This conductor takes the arc from the opening contact of a 440 V DC breaker and leads it along a stack of splitter plates in a magnet's cross field; we need 1,000,000 a year. In mm above the rail's middle and in front of its face, the contact's horn stops at (-12.9, 17.1), the plates span 5.5 to 21 with their last face at 4.9 and gaps of 0.84, and a slot from 3.0 to 4.1 holds the end at 21.2 to 22.6. The other end joins a copper prong facing up at -19.5, from 9.4 to 15 and 2.6 to 5.6 left of the pole's middle, beside a bimetal that begins 1.6 left; shields leave 8.2 across, notched for this end at 13 to 15, a 6.5 boss stands at (-7, 8.7), and the fixed contact, rounded to 2.2 about (0.4, 19.5), needs 6 of air.

The runner must carry the arc from horn to plates, between a boss and the fixed contact. I stamp it 8 mm wide from copper 0.91 mm thick: copper brazes to the prong and, unlike steel, does not short-circuit the cross field.

A flat run 14 mm in front of the rail lies 2.6 mm behind the stopped horn, so the arc has a short jump. The strip then slopes at 42 degrees, passing the boss by 0.2 mm and the fixed contact by 6.4 mm. Along the plates it leaves 0.87 mm, about their own spacing, so the last gap works like the others. Its end has 0.1 mm of play on each face in the slot.

At the prong the strip narrows to 3.7 mm and steps aside, which keeps it 0.3 mm clear of the bimetal sideways. The step makes the blank 9.6 mm across, so it is cut from stock wider than that. It then turns square toward the rail and lies flat on the prong for brazing. Inside bends are 1 mm, slightly more than the thickness.

The model, in build123d:

```python
"""Arc runner."""

from build123d import *

STRIP_T = 1.21
THIN_T = 0.91
STRIP_W, BEND_R = 8, 1
TAB_X = -20.1
TAB_TOP = 15
TAB_Z = -1.4
PRONG_Z = (-5.6, -2.6)
RUNNER_Z, RUNNER_NECK = TAB_Z - 0.5, (-17.5, -15)  # the runner's end steps aside, clear of the bimetal
BIMETAL_X = TAB_X + STRIP_T / 2 + THIN_T  # its face toward the contacts
RUNNER_Y = (3.55, 23.1)
RUNNER_END = 22.6
RUNNER_X = BIMETAL_X - THIN_T / 2
RUNNER = [(RUNNER_END, RUNNER_Y[0]), (4.5, RUNNER_Y[0]), (-7.1, 14), (RUNNER_X, 14), (RUNNER_X, 9.8)]


def level(z):
    return Plane.XY.offset(z)


def rect(x0, x1, y0, y1, grow=0, mode=Mode.ADD):
    with Locations(((x0 + x1) / 2, (y0 + y1) / 2)):
        Rectangle(abs(x1 - x0) + 2 * grow, abs(y1 - y0) + 2 * grow, mode=mode)


def strip(path, t=STRIP_T, width=STRIP_W, radius=BEND_R):
    """A strip bent along its middle line, its width along Z."""
    with BuildPart() as part:
        with BuildLine() as middle:
            FilletPolyline(*path, radius=radius + t / 2)
        with BuildSketch(Plane(path[0], x_dir=(0, 0, 1), z_dir=Vector(path[1]) - Vector(path[0]))):
            Rectangle(width, t)
        sweep(path=middle.line)
    return part.part


with BuildPart() as part:
    add(strip(RUNNER, THIN_T))
    with Locations((0, 0, sum(PRONG_Z) / 2)):
        add(strip([(RUNNER_NECK[1], RUNNER[-2][1]), *RUNNER[-2:]], THIN_T, PRONG_Z[1] - PRONG_Z[0]))
    with BuildSketch(level(RUNNER_Z)):
        rect(TAB_X, RUNNER_NECK[0], 0, TAB_TOP)
    extrude(amount=STRIP_W, mode=Mode.SUBTRACT)

result = part.part
```
